Outer cover for the leg at the head end of an X-ray table, where mains, network and controls plug in. Sizes are from the table's centreline and the floor, seen from outside.

- The leg frame is 640 wide, with a flat outer face. An opening in it, 410 wide and 76 high at the floor, stays free.
- An inner panel meets the cover 13 behind that face, at 342 to each side. The tabletop's underside is at 480. Its end is bowed: 4 past the frame's outer face at the centreline, 10 short of it at the corners.
- Six posts for 3.5 mm screws: ±120, at heights 140, 235 and 300.
- Mains inlet 70 x 44, centred 200 left at 170, with M4 screws 42 to each side.
- Three sockets for 22.5 holes: 60 left at 170 and at 125, and on the centreline at 215.
- Stop button, 22.5 hole: 200 right at 445.
- It gets knocks from trolleys and daily disinfectant; flame-retardant.
- 120 a year.

At 120 a year an injection tool for a part nearly 700 mm wide can't pay back, so this is pressure-formed from flame-retardant ABS, trimmed on a router and painted. One-sided tooling suits a shallow pan: a flat face 3 mm thick that lies against the leg frame, and sides that run back about 16 mm to the inner panel, with 1.5 degrees of draft and corners of radius 12 that also stand up to trolleys.

Top and bottom are trimmed open, at 479 and 22 mm. The floor closes the bottom, and the top needs the tabletop over it. A bowed end closes it only to 184 mm each side of the centreline. Beyond that it leaves a slot behind the cover's face, up to 9 mm wide at the corners, where disinfectant can run down to the mains inlet. So the tabletop must get straight ends before the cover is made, and its designer is asked for them: 4 mm past the frame's face over the full width, with corners of radius 18 at most. Such an end stands 1 mm out over the cover's face, and the cover's top edge lies 1 mm under it. The cut-out at the floor is 406 x 72 above the floor line, just inside the frame's opening, so no steel edge shows. All sockets sit in the flat face, where their holes are simple to cut. The inlet's window has 0.5 mm a side to spare, which its flange covers.

The part in FreeCAD (millimetres):

```python
"""Head end cover, drawn with its outside toward +x: x from the table's middle, y to the right of the centreline as seen from outside, z up from the floor.
The places of the sockets and the stop button are given at the table's -x end, and turned round to this one."""

import FreeCAD as App
import Part
from FreeCAD import Vector
from math import cos, pi, radians, sin, tan

WALL = 3
PANEL_WALL = 2.9
DRAFT = 1.5
GAP = 0.3
BEAM_X = 1282
POST_W = 50
POST_TOP = 479
LEG_SEAM = 1319
LEG_Y = 342
LEG_LOW = 22
LEG_ROUND = 12
LEG_OUT, LEG_IN = BEAM_X + POST_W + WALL, BEAM_X - PANEL_WALL
ARCHWAY_Y = 203
ARCHWAY_Z = 72
INLET_Y, INLET_Z, INLET_W, INLET_H = 200, 170, 70, 44
CONSOLE, PENDANT, EXPOSURE = (60, INLET_Z), (60, 125), (0, 215)  # sockets in the head leg
TABLE_STOP_Y, TABLE_STOP_Z, BUTTON_HOLE = -200, 445, 22.5  # a stop button at each end of the table
CLEAR = {3: 3.4, 3.5: 3.9, 4: 4.5, 5: 5.5, 6: 6.6, 8: 9, 10: 11}
X = Vector(1, 0, 0)
SIDES, SLOPE = (1, -1), tan(radians(DRAFT))

LEG_SCREWS = [Vector(LEG_OUT, s * 120, z) for z in (140, 235, 300) for s in SIDES]
INLET_SCREWS = [Vector(LEG_OUT + 2, -INLET_Y + s * (INLET_W / 2 + 7), INLET_Z) for s in SIDES]
SOCKETS = [Vector(LEG_OUT, -y, z) for y, z in ((TABLE_STOP_Y, TABLE_STOP_Z), CONSOLE, PENDANT, EXPOSURE)]


def window(y, z, r):
    """A rounded rectangle between two values on each axis, drawn through the leg along x."""
    box = Part.makeBox(60, y[1] - y[0], z[1] - z[0], Vector(LEG_IN - 1, y[0], z[0]))
    corners = [e for e in box.Edges if e.BoundBox.XLength > 30 and e.BoundBox.YLength < 1 and e.BoundBox.ZLength < 1]
    return box.makeFillet(r, corners)


def bore(places, d, depth, start=0):
    """Plain holes along -x, from start below each place."""
    return [Part.makeCylinder(d / 2, depth, place - X * start, Vector(-1, 0, 0)) for place in places]


def clearance(places, size, depth, start=-1):
    return bore(places, CLEAR[size], depth - start, start)


def leg_pan(face, low, high, wall):
    """A table leg's cover from the seam to the face at x, filled, and set in by wall."""
    draft = radians(DRAFT)
    r = LEG_ROUND - wall
    seam_x = LEG_SEAM + GAP
    seam_y = LEG_Y - wall / cos(draft) - GAP * SLOPE
    # centre of the round between the face and the drafted side
    x = face - LEG_ROUND
    y = LEG_Y - LEG_ROUND / cos(draft) - (x - LEG_SEAM) * SLOPE
    sweep = pi / 2 - draft
    right, left = [
        [Vector(seam_x, s * seam_y, low)]
        + [Vector(x + r * cos(a), s * (y + r * sin(a)), low) for a in (sweep, sweep / 2, 0)]
        for s in SIDES
    ]
    outline = Part.Wire([
        Part.makeLine(right[0], right[1]),
        Part.Arc(right[1], right[2], right[3]).toShape(),
        Part.makeLine(right[3], left[3]),
        Part.Arc(left[3], left[2], left[1]).toShape(),
        Part.makeLine(left[1], left[0]),
        Part.makeLine(left[0], right[0]),
    ])
    return Part.Face(outline).extrude(Vector(0, 0, high - low))


OUTER_PAN = (LEG_OUT, LEG_LOW, POST_TOP)


def leg_shell(face, low, high, wall=PANEL_WALL):
    return leg_pan(face, low, high, 0).cut(leg_pan(face, low, high, wall))


def archway():
    return window((-ARCHWAY_Y, ARCHWAY_Y), (LEG_LOW - 20, ARCHWAY_Z), 10)


def inlet_window():
    w, h = INLET_W + 1, INLET_H + 1
    return window((-INLET_Y - w / 2, -INLET_Y + w / 2), (INLET_Z - h / 2, INLET_Z + h / 2), 5)


def make_head_end_cover():
    cuts = [archway(), inlet_window()]
    cuts += clearance(LEG_SCREWS, 3.5, WALL + 1)
    cuts += bore(SOCKETS, BUTTON_HOLE, WALL + 2, -1)
    cuts += clearance(INLET_SCREWS, 4, WALL + 3)
    return leg_shell(*OUTER_PAN, WALL).cut(cuts).removeSplitter()


result = make_head_end_cover()
Part.show(result)
```
